Needed: 12,000 shafts a year for the outrunner motors of a micro quadcopter. Heights are from the lower bearing's outer face. Two ball bearings, 1.5 mm bore (up to 0.008 mm under) and 2 mm wide, sit at 0 to 2 and 5.7 to 7.7 mm. The rotor's aluminium bell has a 2 mm bore from 8.2 to 10.4 mm and must never work loose. On top of it sits a propeller with a 1.54 mm bore, which the shaft centres. A 0.5 mm washer with 1.55 mm bore and a 0.3 mm E-clip for a 1.2 mm groove go below the lower bearing, with 0.2 mm end float. The frame begins 2 mm below the datum. The propeller pulls up with about 0.5 N. The finished rotor must slide in and out by hand, at speeds up to 55,500 rpm.

Nothing may be pressed through such small bearings, so every diameter below 7.7 mm has to pass their bores. The journal is ground to 1.49 mm, still 0.002 mm under the tightest bore. The grooved end is 1.45 mm.

At the bell the shaft swells to a 2.02 mm seat, a 0.02 mm press over 2 mm. Under it, a 2.8 mm collar stops the press and runs on the upper bearing's inner ring. Above the bell, a 1.5 mm pilot stands 4 mm high for the propeller.

Turning seat and collar from thicker bar would waste most of it, so they are upset from wire and the groove is rolled. 420 stainless can then be hardened, to about 50 HRC, before the fits are ground. The 0.35 mm groove puts the clip 0.7 mm below the bearing, room for washer and float. The end stops at 1.9 mm, just short of the frame.

The model, in build123d:

```python
"""Shaft."""

from build123d import *

BEARING_ID = 1.5
TUBE_H = 7.7
LEAD_IN = 0.15
BELL_TOP = 10.4
BELL_CEILING = 8.2
SHAFT_D, SHAFT_OUT, SHAFT_END = 1.5, 4, -1.9
JOURNAL_D = BEARING_ID - 0.01                   # slides through both bearings, whose bores are up to 0.008 under size (ISO 492)
SHAFT_TAIL_D = 1.45                             # the grooved end stays as extruded, and must pass through both bearings
BELL_BORE, SHAFT_COLLAR_D, END_FLOAT = 2, 2.8, 0.2  # the shaft is pressed into the bell up to its collar
SHAFT_PRESS = 0.02
WASHER_T = 0.5
CLIP_D, CLIP_GROOVE_D, CLIP_T, CLIP_GROOVE_W = 3, 1.2, 0.3, 0.35  # DIN 6799 1.2
CLIP_Z, SHAFT_SEAT_TOP = -WASHER_T - END_FLOAT - CLIP_T, BELL_TOP - 0.2
ON_FLOOR = (Align.CENTER, Align.CENTER, Align.MIN)


def make_sleeve(outside, inside, height):
    with BuildPart() as sleeve:
        Cylinder(outside / 2, height, align=ON_FLOOR)
        Hole(inside / 2)
    return sleeve.part


with BuildPart() as shaft:
    with Locations((0, 0, SHAFT_END)):
        Cylinder(SHAFT_TAIL_D / 2, -WASHER_T - SHAFT_END, align=ON_FLOOR)
    with Locations((0, 0, -WASHER_T)):
        Cone(SHAFT_TAIL_D / 2, JOURNAL_D / 2, LEAD_IN / 2, align=(Align.CENTER, Align.CENTER, Align.MAX))
        Cylinder(JOURNAL_D / 2, TUBE_H + WASHER_T, align=ON_FLOOR)
    with Locations((0, 0, TUBE_H)):
        Cylinder(SHAFT_D / 2, BELL_TOP + SHAFT_OUT - TUBE_H, align=ON_FLOOR)
    rims = shaft.edges().filter_by(GeomType.CIRCLE).sort_by(Axis.Z)
    chamfer([rims[0], rims[-1]], LEAD_IN)
    with Locations((0, 0, TUBE_H)):
        Cylinder(SHAFT_COLLAR_D / 2, BELL_CEILING - TUBE_H, align=ON_FLOOR)
        Cylinder((BELL_BORE + SHAFT_PRESS) / 2, SHAFT_SEAT_TOP - TUBE_H, align=ON_FLOOR)
    chamfer(shaft.faces().filter_by(Plane.XY).sort_by(Axis.Z)[-2].outer_wire().edges(), LEAD_IN)
    with Locations((0, 0, CLIP_Z)):
        add(make_sleeve(CLIP_D, CLIP_GROOVE_D, CLIP_GROOVE_W), mode=Mode.SUBTRACT)

result = shaft.part
```
